2.8 million a year of these drive the wire clamps of a relay socket, at 0.5 N m and about 830 N of thrust. The fitters use a size 1 cross driver or a 3.5 x 0.6 mm blade.

Heights count from the brass tongue on which the tip turns, toward the driver. A steel cage with an M3 x 0.5 thread climbs the screw. Its thread lies between 0.2 and 2.1 mm when the clamp is open, and between 4.0 and 5.9 mm when it is shut. Above it is a pocket 4.85 mm square, closed at 10.55 mm by a plastic rim with a 4.1 mm hole, 0.5 thick. Beyond the rim a well leads out to 12.9 mm.

The screw is loaded from the tongue's side and must never fall out through the rim. If someone keeps unscrewing after the cage has reached its stop, it must not press on that rim.

Keeping the screw in and letting it back off ask for a stepped head. A flange of 4.7 mm cannot pass the 4.1 rim, while a crown of 3.9 mm can. The flange's top stands at 9.1 mm, so the screw may rise 1.45 mm before it touches.

The tip is a plain point of 2.3 mm, under the thread's core. When the cage is on its stop the screw rises about 1.4 mm, runs out of thread and turns free on this point. That is close to the 1.45 mm, so it needs a test.

The shank is 7.6 mm long. Its thread fills the cage's thread when the clamp is shut, and still holds about half of it when wide open. Thrust on the point is 830 / 4.15 = 200 MPa, easy for steel hardened to class 8.8.

At this number the screw is cold headed with its cross recess, then slotted, thread rolled, hardened and zinc plated. The slot is 0.8 mm wide and deep. A 0.2 mm radius under the head helps the metal flow and avoids a notch.

CAD program (CadQuery, mm):

```python
"""Screw. The origin is under the head and z runs toward the tip, so a height from the tongue is 7.6 - z."""

import cadquery as cq

THREAD = 3
SCREW_L = 7.6
HEAD_D = 4.7
HEAD_H = 2.4
HEAD_R = 0.2
CROWN_D, CROWN_H = 3.9, 0.9  # passes the rim, so that the screw backs out of a cage that is on its stop
POINT_D, POINT_L = 2.3, 1.1  # plain point, on which it then turns free in the cage
THREAD_TO = SCREW_L - POINT_L + (THREAD - POINT_D) / 2
CROSS_L, CROSS_W, CROSS_DEPTH, SLIT_DEPTH = 3, 0.8, 1.5, 0.8  # for a size 1 cross driver or a 3.5 x 0.6 blade
CROSS_CONE = [(0, 2), (0.65, 1.7), (1.05, 0)]  # radius and depth of the seat for the driver's point


def above(z):
    return cq.Workplane("XY", origin=(0, 0, z))


seat = [(r, depth - HEAD_H) for r, depth in CROSS_CONE]
screw = (
    cq.Workplane("XZ")
    .moveTo(*seat[0])
    .lineTo(*seat[1])
    .lineTo(*seat[2])
    .lineTo(CROWN_D / 2 - HEAD_R, -HEAD_H)
    .tangentArcPoint((HEAD_R, HEAD_R))
    .lineTo(CROWN_D / 2, CROWN_H - HEAD_H)
    .lineTo(HEAD_D / 2 - HEAD_R, CROWN_H - HEAD_H)
    .tangentArcPoint((HEAD_R, HEAD_R))
    .lineTo(HEAD_D / 2, -HEAD_R)
    .tangentArcPoint((-HEAD_R, HEAD_R))
    .lineTo(THREAD / 2 + HEAD_R, 0)
    .tangentArcPoint((-HEAD_R, HEAD_R))
    .lineTo(THREAD / 2, SCREW_L - POINT_L)
    .lineTo(POINT_D / 2, THREAD_TO)
    .lineTo(POINT_D / 2, SCREW_L)
    .lineTo(0, SCREW_L)
    .close()
    .revolve(360, (0, 0, 0), (0, 1, 0))
)
# wings of a Z1 recess round the conical seat; their outer ends stand upright
screw = screw.cut(above(-HEAD_H).rect(CROSS_L, CROSS_W).extrude(CROSS_DEPTH))
screw = screw.cut(above(-HEAD_H).rect(CROSS_W, CROSS_L).extrude(CROSS_DEPTH))
# slot for a flat blade
screw = screw.cut(above(-HEAD_H).rect(2 * HEAD_D, CROSS_W).extrude(SLIT_DEPTH))

result = screw
```
